Floor of a servo's gear room, between motor case and gear cover; greased. 50,000 a year. Datum: centre of its underside, x towards the lead, z up; axes at y = 0.

- Case openings below: 6.8 wide, ending at x = −16.8; corners at (14.2, ±5.9); radii 1.8.
- Cover above: rim at z = 3.1, outside 36 × 15 with 1 mm corners, inside 34 × 13 with 3.5 mm posts round the screws.
- Motor, x = −9: face z = 0, nose 4 × 0.8, M1.6 threads at y = ±4.4, pinion 3.24 diameter up to z = 3.0.
- First wheel, x = −2.4: 11.16 diameter, z 2.0–2.7, lowered into that pinion; bush 4.5 × 1.5 beneath.
- Second gear, x = −9.15: 1.2 pin; its 5.6 bore covers z 2.95–6.45; its wheel, 11.16 diameter, z 2.95–3.95.
- Output, x = 6.4: bearing 8 × 2 from z = −0.8, 91 N. Sensor below: body 10 diameter up to z = −1.6, pilot 7.1, ears at z = −3.8, radius 6.7, 35° and 215°.
- Output's arm, 2.4 wide, radius 5.4, z 1.45–4.2: stop it at ±100° from +x, 0.65 N m.
- Screws: 1.6 at (±16, ±5.5).

The second gear's pin stands right above the motor pinion, so the deck needs a tower that is hollow below and solid above. It is 5.3 mm thick at its foot, to clear the 5.6 bore, and grips the pin over 2.55 mm. One side is cut back flat so that the first wheel passes with 0.1 mm to spare. The core for the pinion's room breaks through this flat and forms the window, so the mould needs no slide.

PA6-GF30 is moulded for the shape; the seats of bearing, bush and pin are then milled in one set-up, because moulding alone won't hold gear centres. The bearing is pressed into a cup against a 0.4 mm shoulder, and the same opening centres the sensor.

Two blocks stop the arm on flat faces. Contact is 1.24 × 2.5 mm, so 140 N gives 45 MPa. Lips and 0.8 mm tongues locate the neighbours with 0.05 mm play.

The model, in CadQuery:

```python
"""Gear deck. The origin lies 14.2 mm below the brief's datum, in the middle of the servo's underside."""

import math
import cadquery as cq

LENGTH, WIDTH, CORNER_R = 36, 15, 1
BAND_Z1 = 14.2
SEAM_Z = 17.3
EDGE_R, SEAM_BREAK = 0.25, 0.1
DRAFT, INNER_DRAFT = 1, 0.5
WALL, FIT = 1, 0.05  # wall of the mouldings, and play a side at their registers
SCREW_X, SCREW_Y, SCREW_HOLE = 16, 5.5, 1.9
SCREW_PILOT = 1.35
POST_R = 1.75
SCREWS = [(i * SCREW_X, j * SCREW_Y) for i in (1, -1) for j in (1, -1)]


class Gear:
    def __init__(self, module, teeth, pressure_angle, shift, backlash):
        self.module, self.teeth, self.pressure_angle = module, teeth, pressure_angle
        self.shift, self.backlash = shift, backlash


MOTOR_PINION, FIRST_WHEEL = Gear(0.3, 8, 20, 0.4, 0), Gear(0.3, 36, 20, -0.4, 0.08)
FIRST_PINION, SECOND_WHEEL = Gear(0.3, 9, 20, 0.4, 0), Gear(0.3, 36, 20, -0.4, 0.07)
THIRD_PINION, OUTPUT_WHEEL = Gear(0.4, 13, 25, 0.4, 0), Gear(0.4, 31, 25, -0.4, 0.04)


def centres(pinion, wheel):
    return pinion.module * (pinion.teeth + wheel.teeth) / 2


def tip_d(gear):
    return gear.module * (gear.teeth + 2 + 2 * gear.shift)


OUTPUT_X = 6.4
MIDDLE_X = OUTPUT_X - centres(THIRD_PINION, OUTPUT_WHEEL)  # the first and third gear share this pin
TOWER_X = MIDDLE_X - centres(FIRST_PINION, SECOND_WHEEL)  # the second gear turns on a tower above the motor
MOTOR_X = MIDDLE_X - centres(MOTOR_PINION, FIRST_WHEEL)
TOWER_PIN_D = 1.2
BUSH_D = 4.5
BUSH_L = 1.5
BUSH_PROUD = 0.1
LIGHT_PRESS = 0.01
LEAD_IN = 0.15
FIRST_Z = 16.2
SECOND_Z = 17.15
BELL_DEPTH = 3.5


class Bearing:
    def __init__(self, bore, outside, width):
        self.bore, self.outside, self.width = bore, outside, width


LOWER_BEARING = Bearing(5, 8, 2)
LOWER_Z = 13.4
DOG_W = 2.4
TRAVEL, OVERTRAVEL = 90, 10  # the controller's range each way, and how far beyond it the stops stand
MOTOR_FACE = BAND_Z1
NOSE_D = 4
NOSE_FIT = 0.02
MOTOR_SCREW_Y = 4.4
MOTOR_SCREW_HOLE = 1.8
POT_H = 2.2
POT_Z = 10.4
EAR_R = 6.7
EAR_ANGLE = 35
EAR_D = 3.2
POT_SCREW_L = 4
FLOOR_Z, CUP_D, CUP_BORE = 15.4, 10.4, 7.2  # the cup of the lower bearing hangs under the floor
LIP_T, LIP_H, LIP_GAP = 0.85, 0.85, (-11.6, 0.2)  # the gap clears the first two wheels
TOWER_D, TOWER_TOP, TOWER_SEAT, TOWER_PASS = 5.3, SECOND_Z + BELL_DEPTH, 2.55, 0.1  # the first wheel passes the tower on its way down
TOWER_ROOM_D, TOWER_ROOM_Z, NOSE_SEAT = 3.5, 17.5, 0.9
STOP_T, STOP_GAP = 3.4, 0.2  # the two blocks that the dog meets, and their room to wheel and bearing
TONGUE_H = 0.8
MIDDLE_PIN_Z = FIRST_Z - BUSH_L
BAY_X, BAY_Y, NICHE_X, NICHE_Y, BAY_R = 14.2, 5.9, 16.8, 3.4, 1.8


def level(z, way=1):
    """The level workplane at z, looking up or (way -1) down."""
    return cq.Workplane(cq.Plane(origin=(0, 0, z), xDir=(1, 0, 0), normal=(0, 0, way)))


def polar(r, angle):
    return r * math.cos(angle), r * math.sin(angle)


def tan(degrees):
    return math.tan(math.radians(degrees))


EARS = [polar(EAR_R, math.radians(EAR_ANGLE + turn)) for turn in (0, 180)]
MOTOR_SCREWS = [(MOTOR_X, side * MOTOR_SCREW_Y) for side in (1, -1)]


def cone(at, z, r1, r2, height, way=1):
    """A cone that starts with r1 at z and runs up or (way -1) down."""
    return cq.Workplane(obj=cq.Solid.makeCone(r1, r2, height, cq.Vector(*at, z), cq.Vector(0, 0, way)))


def cylinders(points, z, d, height):
    """Upright cylinders of that diameter, from z upward."""
    return level(z).pushPoints(points).circle(d / 2).extrude(height)


def drafted(outline, z, to, angle):
    """A prism of that outline from z to another level, its sides leaning in by the angle."""
    way = 1 if to > z else -1
    return level(z, way).placeSketch(outline).extrude(abs(to - z), taper=angle)


def case_outline(inset=0.0, radius=CORNER_R):
    return cq.Sketch().rect(LENGTH - 2 * inset, WIDTH - 2 * inset).vertices().fillet(radius)


def pocket(z, to, wall=WALL):
    """The drafted inside of a moulding, between its four screw posts, from its mouth at z to its floor."""
    lean = abs(to - z) * tan(INNER_DRAFT)
    room = drafted(case_outline(wall, EDGE_R / 2), z, to, INNER_DRAFT)
    for at in SCREWS:
        room = room.cut(cone(at, z, POST_R, POST_R + lean, abs(to - z), 1 if to > z else -1))
    return room


def lips():
    """The lips that locate the gear cover."""
    height = SEAM_Z + LIP_H - FLOOR_Z
    return (
        level(FLOOR_Z)
        .rect(LENGTH - 2 * (WALL + FIT), WIDTH - 2 * (WALL + FIT))
        .rect(LENGTH - 2 * (WALL + FIT + LIP_T), WIDTH - 2 * (WALL + FIT + LIP_T))
        .extrude(height)
        .cut(level(FLOOR_Z).pushPoints(SCREWS).rect(2 * POST_R + 2, 2 * POST_R + 2).extrude(height))
        .cut(level(FLOOR_Z).center(sum(LIP_GAP) / 2, 0).rect(LIP_GAP[1] - LIP_GAP[0], WIDTH).extrude(height))
    )


def tongues():
    """The deck's tongues: one enters the end of the 6.8 mm opening in the case below, two the corners towards the lead."""
    z = BAND_Z1 - TONGUE_H
    corners = [(BAY_X - BAY_R, side * (BAY_Y - BAY_R)) for side in (1, -1)]
    return (
        level(z)
        .center(BAY_R - NICHE_X, 0)
        .slot2D(2 * (NICHE_Y - FIT), 2 * (BAY_R - FIT), 90)
        .extrude(TONGUE_H)
        .cut(
            level(z)
            .center(BAY_R - NICHE_X, 0)
            .slot2D(2 * (NICHE_Y - FIT - LIP_T), 2 * (BAY_R - FIT - LIP_T), 90)
            .extrude(TONGUE_H)
        )
        .union(cylinders(corners, z, 2 * (BAY_R - FIT), TONGUE_H))
        .cut(level(z).rect(2 * (BAY_X - BAY_R), WIDTH).extrude(TONGUE_H))
        .cut(level(z).rect(2 * (NICHE_X - BAY_R), 2 * (BAY_Y - BAY_R)).extrude(TONGUE_H))
    )


def lead_in(z, d, at, way, size=2 * LEAD_IN):
    """The countersink at the mouth of a hole of that diameter; way is 1 where the hole runs upward."""
    return cone(at, z, d / 2 + size, d / 2, size, way)


def tower_room():
    """The room of the motor's pinion; its core also forms the window through which that pinion reaches the first wheel."""
    height = TOWER_ROOM_Z - MOTOR_FACE
    return cone((MOTOR_X, 0), MOTOR_FACE, TOWER_ROOM_D / 2 + height * tan(3), TOWER_ROOM_D / 2, height)


def stops():
    """The two blocks on the deck; each has a flat face on which the dog's flank lands."""
    height = SEAM_Z + LIP_H - FLOOR_Z
    block = (
        cq.Workplane("XY")
        .box(WIDTH / 2, STOP_T, height, centered=False)
        .translate((0, DOG_W / 2, 0))
        .rotate((0, 0, 0), (0, 0, 1), TRAVEL + OVERTRAVEL)
        .translate((OUTPUT_X, 0, FLOOR_Z))
    )
    blocks = block.union(block.mirror("XZ")).intersect(
        level(FLOOR_Z).rect(LENGTH, WIDTH - 2 * (WALL + FIT) - LIP_T).extrude(height)
    )
    for x, d in ((OUTPUT_X, LOWER_BEARING.outside), (MIDDLE_X, tip_d(FIRST_WHEEL))):
        blocks = blocks.cut(cylinders([(x, 0)], FLOOR_Z, d + 2 * STOP_GAP, height))
    return blocks


# tray with a rim; its broken edge draws the seam to the gear cover
deck = drafted(case_outline(), BAND_Z1, SEAM_Z, INNER_DRAFT).faces(">Z").edges().chamfer(SEAM_BREAK)
deck = deck.cut(pocket(SEAM_Z, FLOOR_Z, 1.1 * WALL))

# lips that locate the gear cover, tongues that locate the deck on the middle case
deck = deck.union(lips()).faces(">Z").edges().chamfer(EDGE_R)
deck = deck.union(tongues()).faces("<Z").edges().chamfer(EDGE_R)

# tower over the motor pinion, which carries the second gear's pin; it is cut back flat for the first wheel from top to bottom
height, passage = TOWER_TOP - FLOOR_Z, tip_d(FIRST_WHEEL) / 2 + TOWER_PASS
lean = height / 2 * tan(INNER_DRAFT)
wheel_passage = (
    cq.Workplane("XZ")
    .polyline(
        [
            (MIDDLE_X - passage + lean, FLOOR_Z),
            (MIDDLE_X, FLOOR_Z),
            (MIDDLE_X, TOWER_TOP),
            (MIDDLE_X - passage - lean, TOWER_TOP),
        ]
    )
    .close()
    .extrude(WIDTH / 2, both=True)
)
tower = cone((TOWER_X, 0), FLOOR_Z, TOWER_D / 2, TOWER_D / 2 - height * tan(DRAFT), height).cut(wheel_passage)
deck = deck.union(tower).cut(
    cylinders([(TOWER_X, 0)], TOWER_TOP - TOWER_SEAT, TOWER_PIN_D - LIGHT_PRESS, TOWER_SEAT)
)

# motor: room of the pinion, seat of the nose, screw holes
deck = (
    deck.cut(tower_room())
    .cut(cylinders([(MOTOR_X, 0)], MOTOR_FACE, NOSE_D + NOSE_FIT, NOSE_SEAT))
    .cut(cylinders(MOTOR_SCREWS, MOTOR_FACE, MOTOR_SCREW_HOLE, FLOOR_Z - MOTOR_FACE))
    .cut(lead_in(MOTOR_FACE, NOSE_D + NOSE_FIT, (MOTOR_X, 0), 1, LEAD_IN))
)

# boss of the middle pin's bush, end stops
deck = (
    deck.union(
        cone((MIDDLE_X, 0), FLOOR_Z, BUSH_D / 2 + 1.3 * WALL, BUSH_D / 2 + WALL, FIRST_Z - BUSH_PROUD - FLOOR_Z)
    )
    .cut(cylinders([(MIDDLE_X, 0)], MIDDLE_PIN_Z, BUSH_D, BUSH_L))
    .union(stops())
)

# cup of the lower bearing, whose bore centres the potentiometer too, and the posts of that
deck = (
    deck.union(cone((OUTPUT_X, 0), POT_Z + POT_H, CUP_D / 2, CUP_D / 2 + 0.05, BAND_Z1 - POT_Z - POT_H))
    .cut(cylinders([(OUTPUT_X, 0)], POT_Z + POT_H, CUP_BORE, WALL))
    .cut(cylinders([(OUTPUT_X, 0)], LOWER_Z, LOWER_BEARING.outside - LIGHT_PRESS, FLOOR_Z - LOWER_Z))
    .cut(lead_in(FLOOR_Z, LOWER_BEARING.outside - LIGHT_PRESS, (OUTPUT_X, 0), -1, LEAD_IN))
)
ears = [(OUTPUT_X + x, y) for x, y in EARS]
for at in ears:
    deck = deck.union(cone(at, POT_Z, EAR_D / 2 - 0.05, EAR_D / 2, BAND_Z1 - POT_Z))
deck = deck.cut(cylinders(ears, POT_Z, SCREW_PILOT, POT_SCREW_L))

# holes of the case screws
deck = deck.cut(cylinders(SCREWS, BAND_Z1, SCREW_HOLE, SEAM_Z - BAND_Z1))

result = deck
```
